Design the strut that carries the handle's push to the toothed tail of a pipe shear's blade. The load is 1,950 N in compression, repeated at every squeeze.

Datum is the 6 mm screw in the handle. A 3 mm cross pin, which engages the teeth, sits 45.7 mm along and 5.2 mm toward the blade. The tail and a catch, both 2.8 mm thick, lie in the middle plane and must pass through the strut, with the pin supported on both sides of them.

A return spring's 1.3 mm wire foot pushes toward the blade from behind, 61 mm along and 14 mm to the rear, on one side only. The handle's ledge stops the strut 7.5 mm beyond the screw, 5.5 to 8.5 mm toward the blade.

At each opening it leaves the tail and may stand 1.5 mm aside when it returns; it has to find its way back unaided. Clear width is 11 mm. Damp and dirt; 50,000 a year.

Supporting the pin on both sides of the tail means two plates, and folding them from one blank keeps their holes in line. I use 1.5 mm S355 strip, bent to a U with a 3.6 mm gap, which leaves 0.4 mm on each side of tail and catch.

The fold joins the plates over only 11 mm near the screw, so the rest stays open for the teeth. Its inside radius is 1.8 mm.

At the pin the bearing pressure is 1,950 / (2 × 1.5 × 3) = 217 MPa, with rubbing, so the link is case hardened. Plating follows, for the damp.

Near the pin, each plate's blade-side edge flares outward by 30°, to a mouth 6.6 mm wide. That takes in a 2.8 mm tail standing up to 1.9 mm aside, more than the 1.5 mm expected.

One plate is wider at the back and ends in a horn over the spring's foot. The heel is a straight edge 7.5 mm beyond the screw, to land flat on the ledge.

CAD program (CadQuery, mm):

```python
"""Link."""

from math import cos, radians, sin
import cadquery as cq


def polar(length, angle):
    return cq.Vector(length * cos(radians(angle)), length * sin(radians(angle)))


LINK_LENGTH, LINK_ANGLE = 46, 53.5
SCREW_BORE = 6
BACK_ANGLE = 47
LINK_HEEL = 7.5
CORNER_R = 1
PIN_D = 3
LINK_T, LINK_GAP, HOLE_PLAY = 1.5, 3.6, 0.1
LINK_BACK, FAR_BACK, LINK_FRONT, LINK_HEAD = 7, 9.4, 10, 51.5
FOLD_SPAN, FOLD_AT = (1, 12), 7.3
LIP_SPAN, LIP_ANGLE, LIP_R, LIP_LENGTH = (36.5, 53), 30, 2.25, 2  # a flared lip on each plate leads it back over catch and rack
LINK_HALF = LINK_GAP / 2 + LINK_T
PIN_IN_LINK = polar(LINK_LENGTH, LINK_ANGLE - BACK_ANGLE)
LEVER_WIRE = 1.3
LEVER_COIL_R = 6.2
LONG_LEG = ((24.5, 15 - BACK_ANGLE), (37.5, 37.4 - BACK_ANGLE))
LEG_END = polar(LEVER_COIL_R, LONG_LEG[0][1] + 90) + polar(*LONG_LEG[0]) + polar(*LONG_LEG[1])
HORN = [(LEG_END + polar(u, LONG_LEG[1][1]) + polar(LEVER_WIRE / 2, LONG_LEG[1][1] + 90), 1.5) for u in (-4, 3.5)]  # on the link's far plate


def link_corners(far):
    """One plate's corners and their radii. The far plate is wider, and its horn takes the lever spring's foot."""
    back = [((LINK_HEAD, -LINK_BACK), 4)]
    if far:
        back = [((FOLD_SPAN[1] + 4, -LINK_BACK), 2), ((FOLD_SPAN[1] + 9, -FAR_BACK), 2), ((LINK_HEAD, -FAR_BACK), 2), *HORN]
    return [*back, ((LIP_SPAN[1], LINK_FRONT), 0), ((-LINK_HEEL, LINK_FRONT), 2), ((-LINK_HEEL, -LINK_BACK), 6.5)]


def plate(z, far):
    corners = [(cq.Vector(p), r) for p, r in link_corners(far)]
    body = cq.Workplane("XY", origin=(0, 0, z)).polyline([p for p, _ in corners]).close().extrude(LINK_T)
    for p, r in corners:
        if r:
            middle = (p.x, p.y, z + LINK_T / 2)
            body = body.edges("|Z").edges(cq.selectors.NearestToPointSelector(middle)).fillet(r)
    return body


fold = (
    cq.Workplane("YZ", origin=(FOLD_SPAN[0], 0, 0))
    .moveTo(-LINK_BACK, LINK_HALF)
    .lineTo(-FOLD_AT, LINK_HALF)
    .threePointArc((-FOLD_AT - LINK_HALF, 0), (-FOLD_AT, -LINK_HALF))
    .lineTo(-LINK_BACK, -LINK_HALF)
    .lineTo(-LINK_BACK, -LINK_GAP / 2)
    .lineTo(-FOLD_AT, -LINK_GAP / 2)
    .threePointArc((-FOLD_AT - LINK_GAP / 2, 0), (-FOLD_AT, LINK_GAP / 2))
    .lineTo(-LINK_BACK, LINK_GAP / 2)
    .close()
    .extrude(FOLD_SPAN[1] - FOLD_SPAN[0])
)

flare = cq.Vector(LINK_FRONT, LINK_HALF + LIP_R)  # centre of the lip's bend
run = polar(LIP_LENGTH, LIP_ANGLE)
across = polar(LINK_T, LIP_ANGLE - 90)
lip = (
    cq.Workplane("YZ", origin=(LIP_SPAN[0], 0, 0))
    .moveTo(LINK_FRONT, LINK_HALF)
    .threePointArc(flare + polar(LIP_R, LIP_ANGLE / 2 - 90), flare + polar(LIP_R, LIP_ANGLE - 90))
    .line(run.x, run.y)
    .line(across.x, across.y)
    .line(-run.x, -run.y)
    .threePointArc(flare + polar(LIP_R + LINK_T, LIP_ANGLE / 2 - 90), (LINK_FRONT, LINK_GAP / 2))
    .close()
    .extrude(LIP_SPAN[1] - LIP_SPAN[0])
)

link = (
    fold
    .union(plate(LINK_GAP / 2, False))
    .union(plate(-LINK_HALF, True))
    .union(lip)
    .union(lip.mirror("XY"))
)
link = link.edges(">>Y[-2]").fillet(CORNER_R)
for at, d in (((0, 0), SCREW_BORE), ((PIN_IN_LINK.x, PIN_IN_LINK.y), PIN_D)):
    link = (
        link.copyWorkplane(cq.Workplane("XY", origin=(0, 0, LINK_HALF)))
        .pushPoints([at])
        .hole(d + HOLE_PLAY)
    )

result = link
```
